- This nut drives a plastic ferrule into a conical seat, to clamp a 19.05 mm probe tube. The fitter loosens and retightens it in service.
- Heights are from the fitting body's upper face, positive upward.
- Body below: male thread M27 x 1.5 from -12 to 0 mm; top of its hexagon at -21 mm.
- Ferrule: 24 mm outside diameter, flat back at +5.5 mm when the grip begins. It creeps outward when hot unless enclosed.
- At full insertion a 36 mm collar on the tube comes down on the nut and must stop there.
- Room: from -21 to +15 mm.
- Tightened with a spanner to 35 N·m, about 6.5 kN of thrust.
- Mates with a stainless thread; must not seize. Outdoors, -20 to 60 °C, with heat from gas at 130 °C.
- Quantity: 1,500 a year.

The nut is turned from 36 mm hexagon bar in 316L, so the spanner flats come with the stock. Stainless on stainless galls, so the thread is silvered.

The M27 x 1.5 thread is 11 mm long and engages 10.5 mm, or seven turns. A relief 3 mm wide and 27.4 mm across lets the threading tool run out.

Above it a 24.1 mm cup, 4 mm deep, ends in the flat thrust face. It encloses the ferrule's back with 0.1 mm of play, which checks its creep. The 19.4 mm bore clears the tube.

The hexagon takes the lower 10 mm. A round 33 mm collar carries on to the full 22.5 mm, and its flat top is the stop for the tube's collar. The thinnest ring, at the relief, has 266 mm², so 6.5 kN stresses it to only about 24 MPa.

The part in build123d (millimetres):

```python
"""Compression nut, from its lower face, which is 12.5 mm below the fitting body's upper face when the grip begins."""

from math import radians, tan
from build123d import *

CUT = Mode.SUBTRACT
EDGE = 0.5  # chamfer of turned edges
FITTING_BORE = 19.4
NUT_THREAD = 27
NUT_DEPTH = 14
NUT_RELIEF_D = 27.4
NUT_RELIEF = 3
NUT_CUP_D, THRUST_Z = 24.1, 18
NUT_AF = 36
NUT_HEX = 10
NUT_D = 33
NUT_H = 22.5


def turned(*section, on=Plane.XY, mode=Mode.ADD):
    """Revolves a half section of (radius, height) about the normal of a plane."""
    with BuildSketch(Plane(on.origin, on.x_dir, -on.y_dir)) as half:
        Polygon(*section, align=None)
    revolve(half.sketch, Axis(on.origin, on.z_dir), mode=mode)


def rod(d, start, end, on=Plane.XY, mode=Mode.ADD):
    """A cylinder between two heights on the normal of a plane."""
    with Locations(on.offset((start + end) / 2)):
        Cylinder(d / 2, abs(end - start), mode=mode)


def hexagon(af, start, end, mode=Mode.ADD):
    with BuildSketch(Plane.XY.offset(start)) as outline:
        RegularPolygon(af / 2, 6, major_radius=False)
    extrude(outline.sketch, end - start, mode=mode)


def corner_chamfer(af, z, way):
    """The shallow chamfer on a hexagon's corners, from its face at z outward."""
    reach = af * 0.1
    return [(af / 2, z), (af / 2 + reach, z + way * reach * tan(radians(30)))]


NUT_FOOT = corner_chamfer(NUT_AF - EDGE, 0, 0.5)
NUT_COLLAR = [(NUT_D / 2 - EDGE, NUT_H), (NUT_D / 2, NUT_H - EDGE), (NUT_D / 2, NUT_HEX), *corner_chamfer(NUT_AF - EDGE, NUT_HEX, -0.5)]

with BuildPart() as nut:
    turned((0, 0), *NUT_FOOT, *reversed(NUT_COLLAR), (0, NUT_H))
    hexagon(NUT_AF, 0, NUT_H, Mode.INTERSECT)
    rod(NUT_THREAD, 0, NUT_DEPTH, mode=CUT)
    rod(NUT_RELIEF_D, NUT_DEPTH - NUT_RELIEF, NUT_DEPTH, mode=CUT)
    # A cup encloses the ferrule's back, so that it can't creep outward when hot
    rod(NUT_CUP_D, NUT_DEPTH, THRUST_Z, mode=CUT)
    Hole(FITTING_BORE / 2)

result = nut.part
```
